This part ends a folding rotor arm of a 40 kg drone: it joins a carbon tube, 50 mm outside and 46 mm inside, to a fork on the frame. Measured outward along the arm's axis from the hinge, an 8 mm pin stands 16 mm to one side at 0, in two flanged bushes (10 mm outside, flanges 1 mm thick) within a fork gap of 20.2 mm; the fork's flat end face, 53.9 mm across, lies at 28, the tube starts at 34, and a locking sleeve of 54 mm bore pushes the part against that face by a lip of 50.5 mm bore at 34. In flight the rotor lifts 200 N at 517 mm and twists with 8 N m, unlocked the arm's weight puts 13 N m on the hinge, a cable plug needing a 19 mm way must pass, and 400 are needed a year.

The sleeve carries the flight load past the hinge, so this part needs a true collar for the sleeve, a long grip in the tube and a modest tongue. I turn it from 6061-T6 bar, which keeps collar and spigot concentric, then mill the tongue and ream its eye.

The collar is 53.9 mm across and 6 mm thick. The spigot is 45.7 mm across, which leaves a thin glue gap, and reaches 38 mm into the tube. With its 39 mm bore it sees 200 N × 483 mm / 4,400 mm³ = 22 MPa at the collar. A 4 mm cross hole takes dowels that back up the bond.

The tongue is 18 mm thick, so with two bush flanges it fills 20.0 of the fork's 20.2 mm. Beside the eye the arm's weight gives 13 N m / 432 mm³ = 30 MPa. A 22 mm hole through the collar, set 7 mm off the axis away from the tongue, passes the plug.

CAD program (build123d, mm):

```python
"""Socket."""

from functools import cache
from build123d import *

PIN_Y = 16
PILOT_D, JOINT_FACE, COLLAR_END = 53.9, 28, 34
TONGUE = 18
BUSH_D = 10
SPIGOT_D, SPIGOT_BORE, SPIGOT_END, DOWEL_X, DOWEL_D = 45.7, 39, 72, 56, 4
SOCKET_WAY, SOCKET_WAY_Y = 22, -7


def outline(points, corner=0.0, plane=Plane.XY):
    with BuildSketch(plane) as s:
        Polygon(*points, align=None)
        if corner:
            fillet(s.vertices(), corner)
    return s.sketch


def about_x(rows):
    return outline([(x, d / 2) for d, x in rows])


SOCKET_TURNED = [(PILOT_D, JOINT_FACE), (PILOT_D, COLLAR_END - 0.5), (PILOT_D - 1, COLLAR_END), (SPIGOT_D, COLLAR_END), (SPIGOT_D, SPIGOT_END - 0.8), (SPIGOT_D - 1.6, SPIGOT_END)]


@cache
def make_socket():
    with BuildPart() as p:
        revolve(about_x([(0, JOINT_FACE), *SOCKET_TURNED, (SPIGOT_BORE, SPIGOT_END), (SPIGOT_BORE, COLLAR_END), (0, COLLAR_END)]), Axis.X)
        with BuildSketch():
            with Locations((0, PIN_Y)):
                Circle(TONGUE / 2)
                Rectangle(JOINT_FACE, TONGUE, align=(Align.MIN, Align.CENTER))
                Circle(BUSH_D / 2, mode=Mode.SUBTRACT)
        extrude(amount=TONGUE / 2, both=True)
        with BuildSketch(Plane.YZ.offset(JOINT_FACE)):
            with Locations((SOCKET_WAY_Y, 0)):
                Circle(SOCKET_WAY / 2)
        extrude(amount=COLLAR_END - JOINT_FACE, mode=Mode.SUBTRACT)
        with Locations((DOWEL_X, 0)):
            Hole(DOWEL_D / 2)
    return p.part


result = make_socket()
```
